Four posts hold the upper deck of a transport cart above its chassis. Design one.

It stands on a steel bracket 10 mm thick, whose top is the datum. The bracket has a 6.6 mm hole and a rounded end 22 mm across, centred on that hole. The deck is a 3 mm aluminium sheet with its underside 94 mm above the datum, also with a 6.6 mm hole, in line. All four posts must be equal in height, or the deck will be strained. Someone of 100 kg may step right above a post, so take 1 kN down. A push against the cart's body gives up to 0.2 kN sideways at the deck. The deck comes off for repairs, and the post should stay on its bracket then. Dry indoor use; 1,200 a year.

Sideways push matters more here than weight. With both ends held flat, 0.2 kN bends the post by 0.2 x 47 = 9.4 N m at each end. The chamfers leave a face 15 mm across round the 6.6 mm hole, which has an area of 142 mm2 and a section modulus of 319 mm3. Keeping all of it pressed down asks about 9.4 x 142 / 319 = 4.2 kN of clamping, and an M6 screw of class 8.8 gives about 9 kN; a much thinner post would rely on the screw's own stiffness. The bracket's end still shows 3 mm all round. The 1 kN downward is only about 6 MPa beside the thread.

I turn it from 16 mm free-cutting steel bar, so the outside needs no work. Both ends are faced to 94 mm, which sets the height, and each has its own M6 thread, 16 mm deep. The deck's screw can then come out while the lower one stays tight. Small chamfers of 0.5 mm keep burrs off the faces. The post is the same at both ends, so it can't be fitted upside down. It is zinc-plated.

CAD program (CadQuery, mm):

```python
"""Pillar."""

from math import radians, tan
import cadquery as cq

PILLAR_D = 16
OUTRIGGER_Z = 170
OUTRIGGER_T = 10
SUB_Z = 274
PITCH = {3: 0.5, 4: 0.7, 5: 0.8, 6: 1, 8: 1.25, 10: 1.5, 16: 2}
OUTRIGGER_TOP = OUTRIGGER_Z + OUTRIGGER_T


def turned(profile):
    """Revolves (radius, z) points about z."""
    return cq.Workplane("XZ").polyline(profile).close().revolve(360, (0, 0, 0), (0, 1, 0))


def point_length(d):
    return d / 2 / tan(radians(59))


def blind_thread(d, depth):
    """A tapped hole going down from z = 0, drilled two pitches deeper; it ends in the drill's point."""
    core, floor = round(d - PITCH[d] + 0.01, 1) / 2, -depth - 2 * PITCH[d]
    return turned([(0, 0), (d / 2, 0), (d / 2, -depth), (core, -depth), (core, floor), (0, floor - point_length(2 * core))])


height = SUB_Z - OUTRIGGER_TOP
thread = blind_thread(6, 16)
pillar = (
    cq.Workplane("XY")
    .circle(PILLAR_D / 2)
    .extrude(height)
    .edges("%CIRCLE")
    .chamfer(0.5)
    .cut(thread.translate((0, 0, height)))
    .cut(thread.rotate((0, 0, 0), (1, 0, 0), 180))
)

result = pillar
```
